Background: a transformer radiator may stand in the open for months before it is erected. Each of its two ports needs a closure that keeps rain and damp out and comes off with ordinary spanners.

Requirements, from the port's centre:
- The port's flange is flat and 150 mm square, with an 83 mm bore and four 18 mm holes 113.1 mm apart both ways, for M16 bolts.
- A rubber ring sits in the flange in a groove from 96 to 115 mm in diameter, and stands 0.8 mm proud of the face. The closure must press it flush.
- There is no oil and no pressure inside.
- It must survive knocks in handling.
- 4,000 a year, at low cost, as it is thrown away or returned.

With the groove already in the flange, the closure can be a plain flat plate. I laser cut it from 4 mm S235 and paint it, and it needs no machining.

It repeats the flange's 150 mm square, so no edge stands out to catch a sling, and its corners are rounded at 10 mm. The four 18 mm holes match the flange's and are far wider than the plate is thick, so they cut cleanly.

The plate pulls down onto the flange's steel face round the bolts. The ring's squeeze near the bolts is therefore set by the groove and not by how hard someone tightens. Between the bolts the ring may bow the thin plate out a little, so the joint needs a spray test.

The model, in build123d:

```python
"""Cover."""

from math import sqrt
from build123d import *

FLANGE = 150
FLANGE_R = 10
BOLT_CIRCLE, BOLT_HOLE = 160, 18
BOLT_SQUARE = BOLT_CIRCLE / sqrt(2)
COVER_T = 4
thickness = COVER_T
bore = 0

with BuildPart() as plate:
    with BuildSketch():
        RectangleRounded(FLANGE, FLANGE, FLANGE_R)
        with GridLocations(BOLT_SQUARE, BOLT_SQUARE, 2, 2):
            Circle(BOLT_HOLE / 2, mode=Mode.SUBTRACT)
        if bore:
            Circle(bore / 2, mode=Mode.SUBTRACT)
    extrude(amount=thickness)

result = plate.part
```
